A tap handle is held by a set screw deep inside it, reached through a hole in the handle's thin rim. The plug closes that hole.

- Hole: 5 mm, countersunk at 90° to about 7 mm at the surface, through a metal wall 1.4 mm thick. The wall is the handle's round rim, 37 mm across.
- Free depth behind the wall: 14 mm.
- It goes in by thumb, stays in when wiped or knocked, and comes out with a small blade, undamaged, for service.
- The head must not stand out where fingers pass.
- Splashes, soap and cleaning agents; no water pressure.
- 40,000 a year.

A part that is pressed in by thumb and pried out again should give way itself, not scratch the handle. So the plug is a soft TPE moulding, 3.1 mm long.

The head is 6 mm across with a 45° underside. It sits in the countersink, level with the surface in the middle. The rim is round, so a flat head of 6.6 mm, which would fill more of the countersink, would stand out 3.3² / (2 × 18.4) = 0.3 mm at two sides, where fingers pass. So the face is domed to the rim's radius of 18.4 mm and falls 3² / (2 × 18.4) = 0.24 mm from the middle to the edge. The underside lies 0.5 mm down there, which leaves the edge about 0.25 mm thick; at 6.6 mm across, the dome would leave no edge at all. The dome is the same all round, so the plug fits whichever way it is turned; where the rim runs straight, the head's edge lies about 0.25 mm below the surface. A 5 mm neck fills the hole. Behind the wall a barb of 5.8 mm springs out and holds it; it starts 1.6 mm below the head's face, just clear of the 1.4 mm wall, save at the two sides where the rim curves inward: there the soft barb is squeezed by less than 0.1 mm. From there the nose tapers to 4.6 mm, to find the hole.

A 3 mm bore from the inner end lets the barb fold inward, both in the hole and when the moulding is pushed out of its cavity, once the core pin has been drawn back. That saves slides in the mould.

A notch in the head's edge, 2 mm wide, takes the blade.

The part in FreeCAD (millimetres):

```python
"""Plug."""

import FreeCAD as App
import Part
from FreeCAD import Vector

PLUG_D = 5
PLUG_HEAD = 6
RIM_R = 18.4  # the handle's round rim, at the hole
PLUG_BARB = 5.8
PLUG_NECK = 1.6
PLUG_H = 3.1

# Closes the set screw's access hole: its head lies in the countersink and its barb behind the wall
head, barb, neck, bore = PLUG_HEAD / 2, PLUG_BARB / 2, PLUG_D / 2, PLUG_D / 2 - 1
dome = [Vector(r, 0, RIM_R - (RIM_R**2 - r**2) ** 0.5) for r in (head / 2, head)]  # the face falls with the rim, so that no edge stands out
arc = Part.Arc(Vector(0, 0, 0), *dome).toShape()
outline = Part.makePolygon([
    dome[1],
    Vector(head, 0, 0.5),
    Vector(neck, 0, 0.5 + head - neck),
    Vector(neck, 0, PLUG_NECK),
    Vector(barb, 0, PLUG_NECK),
    Vector(barb, 0, PLUG_NECK + 0.3),
    Vector(neck - 0.2, 0, PLUG_H),
    Vector(bore, 0, PLUG_H),
    Vector(bore, 0, 1.4),
    Vector(0, 0, 1.4),
    Vector(0, 0, 0),
])
profile = Part.Face(Part.Wire([arc] + outline.Edges))
plug = profile.revolve(Vector(0, 0, 0), Vector(0, 0, 1), 360)

notch = Part.makeBox(2, 2, 1.6, Vector(-head - 1, -1, -0.8))  # notch for a small blade
plug = plug.cut(notch)

result = plug
Part.show(result)
```
